A barbecue thermometer's head needs a visible front cover that holds its window and closes it for good. Heights are from the lid's surface, on which the cover stands.

- Holds down a glass disc, 64 mm across and 2 mm thick, top face at 11.5 mm, against a gasket pushing up with about 250 N.
- Joins the case at its flange: underside at 0.5 mm, flat from radius 36 to 37.
- Passes over the gasket's outer wall, radius 33.5, top at 11 mm with a rounded outer corner.
- The scale's outer radius is 20 mm, at 5.6 mm height. All of it must show from 40° off square.
- A nut clamps the case's flange down through the cover's foot on to the lid, with up to 1,560 N.
- At most 85 mm across and 16 mm high.
- Rain, sun, up to 250 °C, and it should look good on a grill.
- Yearly need: 100,000.

One drawn piece of 0.5 mm stainless 304, brushed, does all of this without screws.

The window is pierced at 26.4 mm radius. The scale lies 6.4 mm below the lip's top face, so a line of sight at 45° from its edge just passes: 20 + 6.4 = 26.4. The cover still overlaps the glass by 5.6 mm all round.

From the lip the sheet rises to a rounded crest 14.0 mm high, then falls over a conical shoulder that clears the gasket's wall. The skirt opens 8° toward its mouth, so it leaves the draw tools easily and slips over the case.

The rim is left straight by the press and rolled inward at assembly, to 35.8 mm radius, about 1 mm under the case's flange. Its inside bend is 0.5 mm. Rolling it against the pressed-down stack sets the gasket's squeeze. The finished cover is 76 mm across.

CAD program (CadQuery, mm):

```python
"""Bezel."""

import cadquery as cq

SHEET = 0.5  # thickness
BEND = 1  # inside radius of the bends at the lip and the crest
OUTER = BEND + SHEET
BEZEL_R = 38.1  # where skirt and rim would meet without their bend
SHOULDER_R, SHOULDER_Z, SHOULDER_BEND = 36.8, 9.3, 2
CREST_R, CREST_Z = 30.4, 14.4
WINDOW_R, WINDOW_Z = 26.4, 12
LIP = 0.5  # from the window's edge to the corner of the inner band
RIM_R, RIM_BEND = 35.8, 0.5  # rim, rolled in under the case's flange
BEZEL_FACE = ([(WINDOW_R, WINDOW_Z), (WINDOW_R + LIP, WINDOW_Z), (CREST_R, CREST_Z), (SHOULDER_R, SHOULDER_Z),
               (BEZEL_R, 0), (RIM_R, 0)], [BEND, OUTER, SHOULDER_BEND, RIM_BEND + SHEET])


def pressing(corners, radii, thickness=SHEET):
    """A round piece of sheet under the given face."""
    face = [cq.Vector(x, z, 0) for x, z in corners]
    normals = [(b - a).cross(cq.Vector(0, 0, 1)).normalized() for a, b in zip(face, face[1:])]
    before, after = normals[:1] + normals, normals + normals[-1:]
    under = [p + (m + n) * (thickness / (1 + m.dot(n))) for p, m, n in zip(face, before, after)]

    outline = [p.toTuple() for p in face + under[::-1] + face[:1]]
    profile = cq.Sketch().polygon(outline)
    for i, radius in enumerate(radii, 1):
        # the underside is the outside of a bend that turns up
        turns_up = before[i].cross(after[i]).z > 0
        under_radius = radius + thickness if turns_up else radius - thickness
        for corner, r in ((face[i], radius), (under[i], under_radius)):
            profile = profile.vertices(cq.selectors.NearestToPointSelector(corner.toTuple())).fillet(r).reset()

    return cq.Workplane("XZ").placeSketch(profile).revolve(360, (0, 0, 0), (0, 1, 0))


result = pressing(*BEZEL_FACE)
```
